- Hollow journal on one side of a robot's wrist, which tilts in a fork. A reducer on the far side drives the wrist and sets the axis.
- Datum: the wrist's side face, on the tilt axis; distances outward.
- Wrist: bore 35 mm, four M3 threads on a 43 mm circle, at 45° to the stop's fixed nose when the tilt is zero.
- Ball bearing 50 × 65 × 7, from 3.5 to 10.5 mm, free to slide in the fork's cheek. The cheek's outer face is at 12 mm. A loose spacer ring, 55 mm across and 3.4 mm long, sits on the journal between bearing and wrist.
- A 7 mm cable loom passes through the middle, in a split grommet for a 22 mm hole in a 3 mm web.
- Tilt must stop at ±125°. A fixed nose with pads, 14 mm wide in all, reaches in to a radius of 28 mm, from 12 to 20 mm. Peak torque 23 N m.
- 300 a year.

Journal, cable passage and stop share one axis, so I make them as one turned piece. C45 steel carries the bearing's press fit and the stop's blows on thin sections.

The journal is 50.01 mm, a light press in the bearing. The end in the wrist is only 34.8 mm in a 35 mm bore. That play is wanted: the bearing centres the piece on the reducer's axis, and the screws then hold it there. A tight pilot would fight the reducer.

The bore is 28 mm, with a 3 mm web and a 22 mm hole for the grommet.

At the outer end a disc 69 mm across and 5.5 mm thick is milled away but for one sector, the stop lug. It clears the cheek by 1.5 mm, and at peak torque takes 23 N m / 31 mm = 740 N from a pad. The screw heads sit in the milled part beside it.

CAD program (build123d, mm):

```python
"""Trunnion. z = 0 is its outer end, 19 mm out from the wrist's side face, and +z points into the wrist. +x points to the fixed nose at zero tilt."""

import math
from typing import NamedTuple
from build123d import *

LEAD_IN = 0.5
PITCH = {3: 0.5, 4: 0.7, 5: 0.8, 6: 1, 8: 1.25, 10: 1.5}
CLEAR = {3: 3.4, 4: 4.5, 5: 5.5, 6: 6.6, 8: 9, 10: 11}
DRILL_POINT = 140
WAYS = {"+X": Vector(1, 0, 0), "-X": Vector(-1, 0, 0), "+Y": Vector(0, 1, 0), "-Y": Vector(0, -1, 0), "+Z": Vector(0, 0, 1), "-Z": Vector(0, 0, -1)}
STOP_ANGLE = {"J1": 162.5, "J2": 133, "J5": 125}
PADS = {"J1": (14, 22, 22), "J2": (18, 15, 24), "Small": (3.5, 6.5, 8)}  # thickness, radial width, height
DOG_NOSE = (7, 8.5)
GROMMET_HOLE, GROMMET_WEB, GROMMET_ROOM = 22, 3, 28
BEARING, BEARING_X = (50, 65, 7), -45.5  # 6810: tight on the trunnion, and free to slide in the cheek, since the J5 reducer locates the wrist
BOSS_X = 35
LAND_D, J5_LUG = 55, (69, 6)  # the trunnion's shoulder; its stop lug's diameter, and height over the milled floor (the overhanging rim is LEAD_IN thinner)
TRUNNION_PILOT, TRUNNION_CIRCLE, TRUNNION_FLANGE, BEARING_PRESS = 35, 43, 2.5, 0.01
TRUNNION_PLAY = 0.2  # the bearing, not the pilot, centres it on the J5 reducer's axis


def level(axis, at):
    """The sketch plane across an axis. Its coordinates are (y, z), (x, z) or (x, y)."""
    return {"X": Plane.YZ.offset(at), "Y": Plane.XZ.offset(-at), "Z": Plane.XY.offset(at)}[axis[-1]]


def on(axis, at, points):
    return [level(axis, at).from_local_coords((*p, 0)) for p in points]


def polar(radius, degrees, centre=(0, 0)):
    return (centre[0] + radius * math.cos(math.radians(degrees)), centre[1] + radius * math.sin(math.radians(degrees)))


def ring(diameter, count, start=None, centre=(0, 0)):
    start = 180 / count if start is None else start
    return [polar(diameter / 2, start + k * 360 / count, centre) for k in range(count)]


def grid(width, height, centre=(0, 0)):
    return [(centre[0] + i * width / 2, centre[1] + j * height / 2) for i, j in ((-1, -1), (1, -1), (1, 1), (-1, 1))]


def outline(corners):
    """A polygon; a third number rounds that corner."""
    with BuildSketch() as sketch:
        Polygon(*[c[:2] for c in corners], align=None)
        for corner in corners:
            if len(corner) > 2 and corner[2]:
                fillet(sketch.vertices().sort_by_distance((*corner[:2], 0))[0], corner[2])
    return sketch.sketch


def oblong(width, height, centre=(0, 0), radius=0):
    return outline([(*c, radius) for c in grid(width, height, centre)])


def discs(diameter, *centres):
    with BuildSketch() as sketch:
        with Locations(*(centres or [(0, 0)])):
            Circle(diameter / 2)
    return sketch.sketch


def sector(inner, outer, start, end, centre=(0, 0)):
    fan = [polar(2 * outer, start + (end - start) * k / 4, centre) for k in range(5)]
    return (discs(2 * outer, centre) - discs(2 * inner, centre)) & outline([centre, *fan])


def spoke(width, angle, centre=(0, 0)):
    """A strip along a radius: the room of the stop's nose with its two pads."""
    return Pos(*centre) * Rot(0, 0, angle) * oblong(200, width, (100, 0))


def prism(axis, start, end, sketch, mode=Mode.ADD, taper=0):
    return extrude(level(axis, start) * sketch, amount=abs(end - start), dir=WAYS[("+" if end > start else "-") + axis], taper=taper, mode=mode)


def spin(axis, corners, centre=(0, 0), mode=Mode.ADD):
    """Revolves corners (radius, place along the axis) about an axis through centre."""
    origin, along = on(axis, 0, [centre])[0], WAYS["+" + axis]
    radial = Vector(0, 0, -1) if axis != "Z" else Vector(-1, 0, 0)
    return revolve(Plane(origin, radial, radial.cross(along)) * outline(corners), Axis(origin, along), mode=mode)


def facing(way, at, x_dir=None):
    """The place of a round part whose own z points this way."""
    return Plane(at, x_dir or ((0, 1, 0) if way[1] == "X" else (1, 0, 0)), WAYS[way]).location


class Holes(NamedTuple):
    """kind: tap, drill, ream or spot (flat bottom). way: the side that they open to. sink: a counterbore's diameter and depth."""
    kind: str
    d: float
    way: str
    points: list
    depth: float
    through: bool = False
    sink: tuple = ()

    @property
    def core(self):
        return round(self.d - PITCH[self.d], 2) if self.kind == "tap" else self.d

    @property
    def drilled(self):
        return self.depth + (3 * PITCH[self.d] if self.kind == "tap" and not self.through else 0)


def holes(kind, d, way, at, points, depth, through=False, sink=()):
    return Holes(kind, d, way, on(way, at, points), depth, through, sink)


def hole_shape(h):
    corners = [(0, 0), (h.sink[0] / 2, 0), (h.sink[0] / 2, -h.sink[1]), (h.d / 2, -h.sink[1])] if h.sink else [(0, 0), (h.d / 2, 0)]
    corners.append((h.d / 2, -h.depth))
    if h.drilled > h.depth:
        corners += [(h.core / 2, -h.depth), (h.core / 2, -h.drilled)]
    point = 0 if h.through or h.kind == "spot" else h.core / 2 / math.tan(math.radians(DRILL_POINT / 2))
    with BuildPart() as tool:
        spin("Z", [*corners, (0, -h.drilled - point)])
    return tool.part


def drill(table):
    for h in table:
        shape = hole_shape(h)
        add([facing(h.way, p) * shape for p in h.points], mode=Mode.SUBTRACT)


TRUNNION_SHOULDER, SPACER_L = J5_LUG[1] + TRUNNION_FLANGE, -BOSS_X - BEARING_X - BEARING[2]
TRUNNION_SEAT = TRUNNION_SHOULDER + BEARING[2] + SPACER_L
TRUNNION_L = TRUNNION_SEAT + 4
TRUNNION_HOLES = [holes("drill", CLEAR[3], "-Z", J5_LUG[1], ring(TRUNNION_CIRCLE, 4), TRUNNION_SEAT - J5_LUG[1], True)]
PADDED_NOSE = DOG_NOSE[0] + 2 * PADS["Small"][0]


def trunnion_profile():
    c, pilot, race, lug, top = LEAD_IN, (TRUNNION_PILOT - TRUNNION_PLAY) / 2, (BEARING[0] + BEARING_PRESS) / 2, J5_LUG[0] / 2, J5_LUG[1]
    bore, web = GROMMET_ROOM / 2, GROMMET_HOLE / 2
    outside = [(pilot - c, TRUNNION_L), (pilot, TRUNNION_L - c), (pilot, TRUNNION_SEAT), (race - c, TRUNNION_SEAT), (race, TRUNNION_SEAT - c), (race, TRUNNION_SHOULDER),
               (LAND_D / 2, TRUNNION_SHOULDER), (LAND_D / 2, top - c), (lug, top - c), (lug, 0)]
    return outside, [(bore + 1, TRUNNION_L), (bore, TRUNNION_L - 1), (bore, top + GROMMET_WEB), (web, top + GROMMET_WEB), (web, top), (bore, top), (bore, 0)]


outside, bore = trunnion_profile()
start, end = STOP_ANGLE["J5"], 360 - STOP_ANGLE["J5"]
lug = sector(5, J5_LUG[0], start, end) - spoke(PADDED_NOSE, start) - spoke(PADDED_NOSE, end)
with BuildPart() as part:
    spin("Z", outside + bore[::-1])
    prism("Z", 0, J5_LUG[1], discs(J5_LUG[0] + 2) - lug, Mode.SUBTRACT)
    drill(TRUNNION_HOLES)

result = part.part
```
